One of two side plates that join a robot arm's shoulder and elbow motors. Datum: shoulder axis, x toward the elbow at x 236; z = 0 on the motors' mounting faces, outward positive. Seen from outside, x runs left and y up; angles run from x toward y.

- Each motor: pilot 41.6 mm, six M3 threads on a 64 mm circle from 30°. At the elbow, 5.5 mm screw heads stand on an 82 mm circle at 5°, 50°, 185° and 230°.
- A cheek swings past the motors at z 4.
- Between x 64.5 and 163 a cover lies flush in a recess 14 mm deep.
- Printed core, 40 mm high about y −8.5: 3 mm tapping screws with 5.6 mm countersunk heads at x 55, 87.75, 139.75 and 175, 12 mm above and below that line; 3.8 mm pegs at x 97.75 and 129.75, y −20.5.
- Cover pegs, 2.8 mm: x 101.75 and 125.75, y −8.5.
- Stop block on the outer face, which also takes the heads of the core's screws at x 55. Its own M3 screws enter from the inner face, with their heads flush under the core: (46, 3.5), (46, −20.5), (58, −8.5).
- Bending: 18 N m in its plane.
- 300 a year.

The cheek leaves 4 mm, so 3 mm sheet fits with 1 mm to spare. The recess becomes a joggle: the sheet steps 14 mm inward on 40° slopes and back out. I choose 5052-H32, which bends cold on a 4 mm inside radius, where 6061-T6 tends to crack.

The strap is 40 mm deep like the core. Under 18 N m it sees 18,000 / (3 × 40² / 6) = 23 MPa, and about 30 MPa across the holes. That is for the flat lengths. On the 40° slopes 18 × sin 40° = 11.6 N m twists the sheet: 11,600 / (40 × 3² / 3) = 97 MPa in shear, or about 170 MPa as an equivalent stress, if the core gives no help. 5052-H32 typically yields at about 190 MPa, but only about 160 MPa is guaranteed, so the bare sheet is sure of only 18 × 160 / 170 = 16.9 N m and needs the core. The core is screwed down on both sides of each slope, in pairs 24 mm apart, and takes the other 1.1 N m with 1,100 / 24 = 46 N on each screw, which a 3 mm tapping screw in plastic bears easily. So all of the core's screws must be fitted, in the recess and outside it.

The round ends have a 37 mm radius, which leaves 1.6 mm of metal outside the countersunk heads. A 42 mm bore clears each pilot. One elbow screw head falls inside the strap and another comes within 0.2 mm of its edge, so two 6.8 mm cuts make room for them.

The outline is laser-cut flat. The screw and peg holes are drilled after bending, in a jig, because the brake's error would otherwise shift the elbow's pattern against the shoulder's. The bores have only 0.2 mm all round the pilots, less than that error can be, so they are laser-cut at 40 mm and opened to 42 mm in the same jig.

CAD program (build123d, mm):

```python
"""Upper drive plate.

x and y are the brief's. z = 0 lies midway between the arm's two side plates: the plate is drawn as a right one
and mirrored to the left at the end, so the motors' mounting faces are at z = -29 and outward is -z.
"""

from math import cos, radians, sin, tan
from build123d import *

UPPER_ARM = 236
CLEAR = {2: 2.4, 3: 3.4, 4: 4.5}
SUNK_HEAD = {3: 6.72, 4: 8.96}  # ISO 10642
TAPPING_HEAD = 5.6
BIG_D = 82


def circle_of(count, d, start=0.0):
    return [(d / 2 * cos(radians(start + k * 360 / count)), d / 2 * sin(radians(start + k * 360 / count))) for k in range(count)]


def turned(points, angle, to=(0, 0)):
    c, s = cos(radians(angle)), sin(radians(angle))
    return [(to[0] + x * c - y * s, to[1] + x * s + y * c) for x, y in points]


RIBS = circle_of(8, BIG_D, 22.5)
EARS = [RIBS[k] for k in (1, 2, 5, 6)]  # where a motor's screw heads stand, before the motor is turned to its place
PLATE_T, PLATE_IN = 3, 29
PLATE_OUT = PLATE_IN + PLATE_T
CHEEK_IN = 33
CHEEK_T = 8
CHEEK_OUT = CHEEK_IN + CHEEK_T
STUB_D = 20
RING_PILOT = 42
ELBOW_CLOCK = 117.5
PLATE_SCREWS = circle_of(6, 64, 30)
STRAP_W = 40
STRAP_Y = -8.5
STRAP_BLEND = 3
UPPER_END_R = 37
JOGGLE, JOGGLE_ANGLE, JOGGLE_SPAN, BEND_R = 14, 40, 98.5, 4
UPPER_JOGGLE = 64.5
UPPER_FIXINGS = (55, 175)
FIXING_Y = 12
WAIST_SCREWS, COVER_PEGS, FILLER_PEGS = (-26, 26), (-12, 12), (-16, 16)  # under the covers
PEG_D = 4
STOP_SCREWS = [(46, STRAP_Y + 12), (46, STRAP_Y - 12), (58, STRAP_Y)]
HANGING = (Align.CENTER, Align.CENTER, Align.MAX)
OVER = Rot(180, 0, 0)


def top(points, z):
    """Places on a face that looks up."""
    return [Pos(x, y, z) for x, y in points]


def under(points, z):
    """Places on a face that looks down."""
    return [Pos(x, y, z) * OVER for x, y in points]


def hole(places, d, depth):
    with Locations(*places):
        Cylinder(d / 2, depth, align=HANGING, mode=Mode.SUBTRACT)


def countersunk(places, m, depth, head=None):
    head = head or SUNK_HEAD[m]
    hole(places, CLEAR[m], depth)
    with Locations(*places):
        Cone(CLEAR[m] / 2, head / 2, (head - CLEAR[m]) / 2, align=HANGING, mode=Mode.SUBTRACT)


def pad(sketch, start, end, mode=Mode.ADD, plane=Plane.XY):
    extrude(plane.offset(start) * sketch, amount=end - start, dir=plane.z_dir, mode=mode)


def rounded(points, radii=0):
    """A polygon with its corners rounded, by one radius or by one each."""
    radii = radii if isinstance(radii, (list, tuple)) else [radii] * len(points)
    area = sum(a[0] * b[1] - a[1] * b[0] for a, b in zip(points, [*points[1:], points[0]]))
    with BuildSketch() as shape:
        Polygon(*(points if area > 0 else points[::-1]), align=None)
        for point, radius in zip(points, radii):
            if radius:
                fillet(shape.vertices().sort_by_distance((*point, 0))[0], radius)
    return shape.sketch


def joggle(start, lift):
    """Corners (x, z) and radii of the surface that lies lift outside a right plate's inner face."""
    run, slip = JOGGLE / tan(radians(JOGGLE_ANGLE)), lift * tan(radians(JOGGLE_ANGLE / 2))
    a, b, z = start + slip, start + JOGGLE_SPAN - slip, PLATE_IN + lift
    return [(a, z), (a + run, z - JOGGLE), (b - run, z - JOGGLE), (b, z)], [BEND_R + lift, *[BEND_R + PLATE_T - lift] * 2, BEND_R + lift]


def across(sketch, y0, y1, mode=Mode.ADD):
    """Extrudes an (x, z) sketch from y0 to y1."""
    pad(sketch, -y1, -y0, mode, Plane.XZ)


def fixings(stations, y, sides=(-1, 1)):
    return [(x, y + side * FIXING_Y) for x in stations for side in sides]


def waist(start, offsets, y):
    return [(start + JOGGLE_SPAN / 2 + x, y) for x in offsets]


def waist_fixings(start, y):
    return fixings([x for x, _ in waist(start, WAIST_SCREWS, y)], y)


def upper_outline(driven):
    ends = [(0, 0), (UPPER_ARM, 0)]
    with BuildSketch() as outline:
        with Locations(*ends):
            Circle(UPPER_END_R)
        with Locations((UPPER_ARM / 2, STRAP_Y)):
            Rectangle(UPPER_ARM, STRAP_W)
        fillet([v for v in outline.vertices() if abs(abs(v.Y - STRAP_Y) - STRAP_W / 2) < 0.01], STRAP_BLEND)
        with Locations(*turned(EARS, ELBOW_CLOCK, ends[1])):  # room for the elbow motor's screw heads
            Circle(3.4, mode=Mode.SUBTRACT)
        with Locations(*ends):
            Circle(RING_PILOT / 2 if driven else STUB_D / 2 + 0.15, mode=Mode.SUBTRACT)
    return outline.sketch


def upper_holes(driven):
    """Holes drilled after bending: points, the face they start on, diameter, countersink."""
    return [(PLATE_SCREWS + turned(PLATE_SCREWS, 0, (UPPER_ARM, 0)), PLATE_OUT, CLEAR[3], SUNK_HEAD[3]),
            (fixings(UPPER_FIXINGS[:1], STRAP_Y), PLATE_OUT, CLEAR[3], 0),
            (fixings(UPPER_FIXINGS[1:], STRAP_Y), PLATE_OUT, CLEAR[3], TAPPING_HEAD),
            (STOP_SCREWS, PLATE_IN, CLEAR[3], SUNK_HEAD[3]),
            (waist_fixings(UPPER_JOGGLE, STRAP_Y), PLATE_OUT - JOGGLE, CLEAR[3], TAPPING_HEAD),
            (waist(UPPER_JOGGLE, COVER_PEGS, STRAP_Y), PLATE_OUT - JOGGLE, CLEAR[3], 0),
            (waist(UPPER_JOGGLE, FILLER_PEGS, STRAP_Y - FIXING_Y), PLATE_OUT - JOGGLE, PEG_D, 0)]


outline = upper_outline
start = UPPER_JOGGLE
holes = upper_holes
driven = True

(inner, inner_r), (outer, outer_r), reach = joggle(start, 0), joggle(start, PLATE_T), (-50, UPPER_ARM + 50)
edge = [(reach[0], PLATE_IN), *inner, (reach[1], PLATE_IN), (reach[1], PLATE_OUT), *outer[::-1], (reach[0], PLATE_OUT)]
with BuildPart() as plate:
    across(rounded(edge, [0, *inner_r, 0, 0, *outer_r, 0]), -50, 120)
    pad(outline(driven), 0, CHEEK_OUT, Mode.INTERSECT)
    for points, z, d, head in holes(driven):
        places = under(points, z) if z == PLATE_IN else top(points, z)
        countersunk(places, 3, PLATE_T, head) if head else hole(places, d, PLATE_T)
    if driven:
        mirror(about=Plane.XY, mode=Mode.REPLACE)

result = plate.part
```
